Wheels for a 3.3 kg laden rover that works on sand and stones and turns by skidding; 20 a year.

The axle runs 65 mm above firm ground. The wheel mounts on a 25 mm square metal block centred on the axle. Take the block's outer face as datum. Four M3 studs on a 16 mm square stand 26 mm out of it, and the wheel must sit square on the block and be centred by it. There is room for the wheel from 20 mm inboard of the datum to 55 mm outboard.

Each wheel carries about 8 N at rest, 100 N in a knock, and up to 1.2 N m of drive. It needs grip on a loose 20 degree slope but should not dig in at its edges when it skids round. Crews change wheels with a nut driver.

Loose sand wants width and bite, so the tread is 55 mm wide with 20 grousers, each 2 mm high and about 4 mm wide. The wheel measures 130 mm over them at the middle and 125.4 mm at the edges. The crown keeps the edges light when the wheel skids.

Ribs on both faces of a recessed web would need supports or a split mould. Sintered PA12 powder needs neither.

A 3 mm web forms four spokes and runs on as a ring about 5 mm deep inside the 2.2 mm rim, stiffening it between spokes. Each spoke has a 3.2 mm rib that grows from 12.5 mm deep at the hub to 30 mm at the rim. A 100 N knock over one spoke acts about 10 mm off the rib's middle: 1000 / 83 mm³ + 100 / 40 mm² = 15 MPa on the rib alone.

The 42 mm boss has a 25.4 mm square pocket, 1.5 mm deep, that centres on the block. It leaves 13 mm under the nuts.

The part in CadQuery (millimetres):

```python
"""Wheel; z runs outward from its inner edge, and the block's outer face, the datum, lies at z = 12."""

import cadquery as cq

M3_CLEAR = 3.4
EDGE = 0.4
WHEEL_D = 130
WHEEL_W, CROWN, RIM_T = 55, 2.3, 2.2
GROUSERS, GROUSER_H, GROUSER_ANGLE = 20, 2, 3.6
SPOKES, WEB_Z, WEB_T, WEB_DISC_D = 4, 15, 3, 50
SPOKE_ROOT_W, SPOKE_RIM_W, SPOKE_FLARE_R = 24, 40, 29
WINDOW_D, WINDOW_R = 110, 3
RIB_T, RIB_AT_HUB, RIB_AT_RIM = 3.2, (11, 23.5), (5.5, 35.5)
WHEEL_BOSS_D, WHEEL_BOSS_Z, WHEEL_BOSS_TOP = 42, 10.5, 25
RECESS_DEPTH, RECESS_PLAY = 1.5, 0.2
STUD_PITCH = 16
WHEEL_CENTRE_D = 3
ADAPTER_W = 25

tread = WHEEL_D / 2 - GROUSER_H
bore = tread - RIM_T
root = tread - RIM_T / 2


def crowned(inner, outer, angle):
    return (
        cq.Workplane("XZ")
        .moveTo(outer - CROWN, 0)
        .threePointArc((outer, WHEEL_W / 2), (outer - CROWN, WHEEL_W))
        .lineTo(inner - CROWN, WHEEL_W)
        .threePointArc((inner, WHEEL_W / 2), (inner - CROWN, 0))
        .close()
        .revolve(angle, (0, 0, 0), (0, 1, 0))
    )


def turned(body, angle):
    return body.rotate((0, 0, 0), (0, 0, 1), angle)


wheel = crowned(bore, tread, 360)  # crowned rim

# between spokes that widen toward the rim
web_plane = cq.Workplane("XY", origin=(0, 0, WEB_Z))
spoke = (
    web_plane.polyline([
        (0, -SPOKE_ROOT_W / 2), (SPOKE_FLARE_R, -SPOKE_ROOT_W / 2), (tread, -SPOKE_RIM_W / 2),
        (tread, SPOKE_RIM_W / 2), (SPOKE_FLARE_R, SPOKE_ROOT_W / 2), (0, SPOKE_ROOT_W / 2),
    ])
    .close()
    .extrude(WEB_T)
)
windows = (
    cq.Workplane("XY", origin=(0, 0, WEB_Z))
    .circle(WINDOW_D / 2)
    .circle(WEB_DISC_D / 2)
    .extrude(WEB_T)
)
for i in range(SPOKES):
    windows = windows.cut(turned(spoke, i * 360 / SPOKES))
windows = windows.edges("|Z").fillet(WINDOW_R)
web = cq.Workplane("XY", origin=(0, 0, WEB_Z)).circle(root).extrude(WEB_T).cut(windows)
wheel = wheel.union(web)

# a rib on both faces of each spoke
hub, rim = WHEEL_BOSS_D / 2 - 1, root - CROWN / 2
rib = (
    cq.Workplane("XZ")
    .polyline([
        (hub, RIB_AT_HUB[0]), (rim, RIB_AT_RIM[0]), (root, WHEEL_W / 2),
        (root, RIB_AT_RIM[1]), (hub, RIB_AT_HUB[1]),
    ])
    .close()
    .extrude(RIB_T / 2, both=True)
)
for i in range(SPOKES):
    wheel = wheel.union(turned(rib, i * 360 / SPOKES))

boss = (
    cq.Workplane("XY", origin=(0, 0, WHEEL_BOSS_Z))
    .circle(WHEEL_BOSS_D / 2)
    .extrude(WHEEL_BOSS_TOP - WHEEL_BOSS_Z)
    .faces(">Z")
    .edges()
    .chamfer(2 * EDGE)
)
wheel = wheel.union(boss)

# centres the wheel on its adapter
recess = (
    cq.Workplane("XY", origin=(0, 0, WHEEL_BOSS_Z))
    .rect(ADAPTER_W + 2 * RECESS_PLAY, ADAPTER_W + 2 * RECESS_PLAY)
    .extrude(RECESS_DEPTH)
)
wheel = (
    wheel.cut(recess)
    .copyWorkplane(cq.Workplane("XY", origin=(0, 0, WHEEL_BOSS_TOP)))
    .hole(WHEEL_CENTRE_D)
    .rarray(STUD_PITCH, STUD_PITCH, 2, 2)
    .hole(M3_CLEAR)
)

grouser = turned(crowned(root, WHEEL_D / 2, GROUSER_ANGLE), -GROUSER_ANGLE / 2)
for i in range(GROUSERS):
    wheel = wheel.union(turned(grouser, i * 360 / GROUSERS))

result = wheel
```
